This is the moving half of a hinge for an instrument's service cover; two hinges share the work. Datum: the pin's axis, y rearward, z up, cover shut.

The cover's 1.2 mm sheet ends at y −5.5, ahead of the knuckles. It has its underside at z 1.8 and two 2.4 mm holes for M2 screws, 14.5 apart at y −10.5. The pin is 2.5 mm, 24 long, swollen to 2.6 over its middle third, and pressed into the fixed half's knuckle, which is 11 wide and 3.2 in radius. The rear panel has a notch 26 wide, with its bottom at z −3.4.

The cover must stop at 125° open. For that the fixed half offers a rear-facing surface at y −3.1, from z −3.4 to −6.7, across 25 mm except at the knuckle. The stop moment is 0.3 N m for the pair. Opened for service only, indoors. We need 200 a year.

Plate, two knuckles and a stop in one small piece suit powder printing; a mould would not pay at 200 a year. White PA12 also makes a good dry bearing on a steel pin.

The leaf is 25 mm wide, just over the pin's length. Its plate is 4.8 mm thick and ends at z −3, 0.4 above the notch. Heat-set M2 inserts take the cover's screws, because threads in nylon would wear at each removal.

The gap between the knuckles is 11.4 for the 11 mm one. Their bore is 2.7, so the swollen pin can pass through and still turn freely.

Each outer knuckle carries a heel that lands flat on the stop surface at 125°. Contact runs from z −3.4 to −5.7, about 4.55 from the pin: 0.3 N m makes 66 N over four heels. Each is 6.8 wide, so the pressure is about 1 MPa.

CAD program (OpenSCAD, mm):

```openscad
// Cover leaf.

$fn = 96;

SHEET = 1.2;
M2 = 2;
INSERT_LENGTH = 3;              // heat-set inserts
PRINT_PLAY = 0.2;               // at printed faces
RUN_PLAY = 0.05;                // in reamed bores
DEPTH = 98;
FRONT_H = 82;
SLOPE_RUN = 30;
HEIGHT = FRONT_H + SLOPE_RUN;
BACK_Y = DEPTH - 1;
HINGE_Y = 103.5;
HINGE_Z = 109;
HINGE_W = 25;
KNUCKLE_W = 11;
KNUCKLE_R = 3.2;
HINGE_SCREW_PITCH = 14.5;
HINGE_SCREW_Y = -10.5;
LEAF_T = 4.8;
LEAF_REACH = 14.5;
STOP_T = 3.4;
HEEL_L = 5.7;
HEEL_T = 1.3;
HINGE_PIN_SWELL = 2.6;
COVER_SWING = 125;              // 13 degrees or more past centre, so that the cover stays open
LEAF_TOP = HEIGHT - SHEET - HINGE_Z;
LEAF_SEAT = BACK_Y - HINGE_Y;
STOP_FACE = LEAF_SEAT + STOP_T; // on which the heels stop
SIDES = [-1, 1];
eps = 0.01;

function polar(radius, angle) = radius * [cos(angle), sin(angle)];

// A block between limits in x, y and z.
module block(xs, ys, zs) {
    translate([xs[0], ys[0], zs[0]])
        cube([xs[1] - xs[0], ys[1] - ys[0], zs[1] - zs[0]]);
}

function both(half) = [-half, half];

// A flat-ended hole with a lead-in, down from the origin.
module bore(diameter, depth, lead_in = 0) {
    translate([0, 0, -depth])
        cylinder(h = depth + eps, d = diameter);
    if (lead_in > 0)
        translate([0, 0, -lead_in])
            cylinder(h = lead_in + eps, r1 = diameter / 2, r2 = diameter / 2 + lead_in + eps);
}

module insert_hole(thread) {
    bore(thread + 1, INSERT_LENGTH + 2);
}

module leaf_profile() {
    circle(KNUCKLE_R);
    translate([-LEAF_REACH, LEAF_TOP - LEAF_T])
        square([LEAF_REACH, LEAF_T]);
    // The heel, drawn as it lies on its stop and turned back to the shut cover
    rotate(COVER_SWING)
        polygon([
            [STOP_FACE, 0],
            [STOP_FACE, -HEEL_L],
            [STOP_FACE + HEEL_T, -HEEL_L],
            polar(KNUCKLE_R, -35)
        ]);
}

gap_x = KNUCKLE_W / 2 + PRINT_PLAY;

module leaf() {
    difference() {
        rotate([90, 0, 90])
            linear_extrude(HINGE_W, center = true)
                leaf_profile();
        block(both(gap_x), [-KNUCKLE_R - 2 * PRINT_PLAY, 2 * HEEL_L], both(2 * KNUCKLE_R));
        for (s = SIDES) {
            translate([s * HINGE_W / 2, 0, 0])
                rotate([0, s * 90, 0])
                    bore(HINGE_PIN_SWELL + 2 * RUN_PLAY, HINGE_W / 2, PRINT_PLAY);
            translate([s * HINGE_SCREW_PITCH / 2, HINGE_SCREW_Y, LEAF_TOP])
                insert_hole(M2);
        }
    }
}

leaf();
```
